Between a robot's brush gearbox and its removable roller we want a small driver that can wear out and be replaced on its own.

On the gearbox side there is a hexagonal shaft, 8.4 mm long, 6 mm across flats at its root and narrowing by 0.6° a side to 5.82 mm at its end, with a 2.3 mm pilot hole in that end. Take that end as datum. The roller has a square socket, 12.5 mm just inside its chamfered mouth, with 2.5 mm corner radii. The mouth lies 6 mm back toward the gearbox from the datum and the floor 5.2 mm beyond it. The gearbox's bush housing begins 8.7 mm back.

Torque peaks at 0.14 N m at 1,300 rpm. To remove the roller, the owner swings its far end down and then draws it off, so the joint must allow that tilt. Hair and fine grit get in. 200,000 a year, plus spares.

A straight square would jam in its socket as soon as the roller tilts. This one is crowned: it is a full 12 mm across for only 3 mm of its length, and tapers by 8° toward both ends. The straight length lies wholly inside the socket and carries the torque; the tapers let the roller swing down.

Torque is modest, so acetal is strong enough. It slides well on the roller's plastic, and a worn one is cheap to replace.

Inside, a hexagonal socket takes 8.2 mm of the shaft. It is 6.08 mm across at its mouth and narrows with the shaft to 5.91 mm, so the play stays at 0.08 mm. A 2.4 mm web closes it, with a 3.2 mm hole for the screw into the shaft's end. That leaves 2.8 mm to the socket's floor for the screw's head. The near end stops 0.5 mm short of the bush housing.

It moulds without slides, parting in the straight length of the square.

The part in build123d (millimetres):

```python
"""Roller coupler. Screwed onto the gear's hexagon, and changed when worn. Its square is crowned, so that the roller swings down and out. The shaft's end, the brief's datum, lies at z = -10.2, and +z points back to the gearbox."""

import math
from build123d import *

DRAFT = 0.6
CLEAR = 3.2
SHAFT_HEX = 6
ROLLER_HALF = 77
TUNNEL_HALF = 79
HOUSING_HALF = 81.2
COUPLER, COUPLER_LAND, COUPLER_CROWN, COUPLER_WEB = (12, 2.3), 3, 8, 2.4  # across flats and corner radius; straight length, and angle of the tapers
ORIGIN = [(0, 0)]


def polar(r, angle, about=(0, 0)):
    return about[0] + r * math.cos(math.radians(angle)), about[1] + r * math.sin(math.radians(angle))


def discs(points, d):
    return [Face(Wire.make_circle(d / 2)).moved(Location(p)) for p in points]


def shape(points, r=0):
    """A polygon, its corners rounded."""
    face = Face(Wire.make_polygon(points))
    face = face if face.normal_at().Z > 0 else Face(Wire.make_polygon(points[::-1]))
    return [face.fillet_2d(r, face.vertices()) if r else face]


def oblong(x0, x1, y0, y1, r=0):
    return shape([(x0, y0), (x1, y0), (x1, y1), (x0, y1)], r)


def centred(size, at=(0, 0), r=0, by=0):
    w, h = size[0] / 2 + by, size[1] / 2 + by
    return oblong(at[0] - w, at[0] + w, at[1] - h, at[1] + h, r)


def hexagon(across):
    return shape([polar(across / math.sqrt(3), 60 * k) for k in range(6)])


def drawn(sketch, z0, z1, draft=DRAFT, on=Plane.XY):
    """The sketch extruded from z0 to z1, narrowing toward z1 by the draft."""
    solids = [Solid.extrude(face, (0, 0, z1 - z0)) for face in sketch]
    if draft:
        neutral = Plane((0, 0, 0), z_dir=(0, 0, z1 - z0))
        solids = [s.draft([f for f in s.faces() if abs(f.normal_at().Z) < 0.5], neutral, draft) for s in solids]
    return [s.moved(on.location * Location((0, 0, z0))) for s in solids]


def pad(sketch, z0, z1, draft=DRAFT, on=Plane.XY):
    add(drawn(sketch, z0, z1, draft, on))


def pocket(sketch, z0, z1, draft=DRAFT, on=Plane.XY):
    add(drawn(sketch, z0, z1, draft, on), mode=Mode.SUBTRACT)


def prism(sketch, z0, z1, on=Plane.XY):
    pad(sketch, z0, z1, 0, on)


def pierce(sketch, z0, z1, on=Plane.XY):
    pocket(sketch, z0, z1, 0, on)


ROLLER_SHAFT_END = ROLLER_HALF - 6 - HOUSING_HALF


def drive_square(by=0):
    return centred((COUPLER[0], COUPLER[0]), r=COUPLER[1] + by, by=by)


mouth, low = TUNNEL_HALF + 0.2 - HOUSING_HALF, ROLLER_SHAFT_END + 0.5
with BuildPart() as coupler:
    prism(drive_square(), low, low + COUPLER_LAND)
    pad(drive_square(), low + COUPLER_LAND, mouth, COUPLER_CROWN)
    pad(drive_square(), low, ROLLER_SHAFT_END - COUPLER_WEB, COUPLER_CROWN)
    pocket(hexagon(SHAFT_HEX + 0.08), mouth, ROLLER_SHAFT_END)
    pierce(discs(ORIGIN, CLEAR), ROLLER_SHAFT_END - COUPLER_WEB, ROLLER_SHAFT_END)

result = coupler.part
```
